This hub joins a gearbox shaft to the turning plate of a small robot arm and runs in two bearings. Heights are in mm above the gearbox face.

- Shaft: 8 diameter, ending at 25, with a 3 mm key and an M4 thread in its end. Its 17 mm collar lies at 2.
- Bearings: 6805 (25 x 37 x 7) at 4 to 11 and 16 to 23, with two loose spacers between, both 5 long: one for the inner rings, 28 across, and one for the outer rings. Both bearings are pressed on to the hub at the bench; a sleeve on their outer rings then presses the set into its housing.
- Retaining ring: 33 bore, at 23 to 25, fitted afterwards from above.
- Turning plate: underside at 33, with a recess 32 across and 3 deep, and four 4.5 holes on a 23 circle.

Torque peaks at 3.8 N m, and the arm tilts the hub with 7 N m. Washing water may get near. Yearly need: 300.

Whatever comes down on to the bearings from above must pass the hub's head, and that decides its size. At 32 mm the head fills the plate's recess yet clears the 33 mm retaining ring and the pressing sleeve.

I turn it from 304 bar, which needs no coating on its fits. The 25 mm seat takes both bearings and ends at a 28 mm shoulder at height 23, where the upper inner ring stops.

The bore is 8.02 mm with a broached keyway. At 3.8 N m the key presses with 950 N on about 1.2 x 18 mm, or 44 MPa. A 13 mm well in the head leaves its floor 1 mm above the shaft's end, so a washer and screw pull the hub's nose on to the gearbox collar and load no bearing.

Four M4 threads, 8 mm deep, take the plate. Short chamfers of 0.5 mm lead the bearings and the recess on.

The part in CadQuery (millimetres):

```python
"""Waist hub. Takes both bearings on the bench. Its head is narrower than their outer rings, so that a sleeve presses these into the base,
and the retainer passes over it. The shaft screw draws its nose on to the gearbox's collar, and so loads no bearing."""

import cadquery as cq

ARM_BASE_H = 23
SKIRT_Z = 24
SKIRT_H = 9
WAIST_PLATE_Z = SKIRT_Z + SKIRT_H
GEAR_SHAFT = 8
GEAR_SHAFT_L = 25
GEAR_KEY = 3
KEYWAY_TOP = GEAR_SHAFT / 2 + 1.4
HUB_WELL = 13
WAIST_BEARING = (25, 37, 7)
WAIST_HUB_SHOULDER, WAIST_HUB_HEAD, WAIST_HUB_HEAD_H, WAIST_HUB_SEAT = 28, 32, 10, 3  # the head sits so deep in the waist plate
WAIST_HUB_BOLTS, WAIST_HUB_THREAD, WAIST_LEAD_IN = 23, 8, 0.5


def keyed_bore(body, z):
    """Feature: the bore and DIN 6885 keyway for a gearbox's shaft, through the body from its top at z."""
    return (
        body.faces(">Z").workplane(origin=(0, 0, z))
        .hole(GEAR_SHAFT + 0.02)
        .faces(">Z").workplane(origin=(KEYWAY_TOP / 2, 0, z))
        .rect(KEYWAY_TOP, GEAR_KEY)
        .cutThruAll()
    )


r, shoulder, head, c = WAIST_BEARING[0] / 2, WAIST_HUB_SHOULDER / 2, WAIST_HUB_HEAD / 2 - 0.02, WAIST_LEAD_IN
top = WAIST_PLATE_Z + WAIST_HUB_SEAT
neck = top - WAIST_HUB_HEAD_H

hub = (
    cq.Workplane("XZ")
    .polyline([
        (0, 2), (8, 2), (8, 3), (r - c, 3), (r, 3 + c), (r, ARM_BASE_H), (shoulder, ARM_BASE_H), (shoulder, neck),
        (head - c, neck), (head, neck + c), (head, top - c), (head - c, top), (0, top),
    ])
    .close()
    .revolve(360, (0, 0, 0), (0, 1, 0))
)
hub = keyed_bore(hub, top)
hub = (
    hub.faces(">Z").workplane(origin=(0, 0, top))
    .hole(HUB_WELL, top - GEAR_SHAFT_L - 1)
    .faces(">Z").workplane(origin=(0, 0, top))
    .polarArray(WAIST_HUB_BOLTS / 2, 45, 360, 4)
    .hole(4, WAIST_HUB_THREAD)
)

result = hub
```
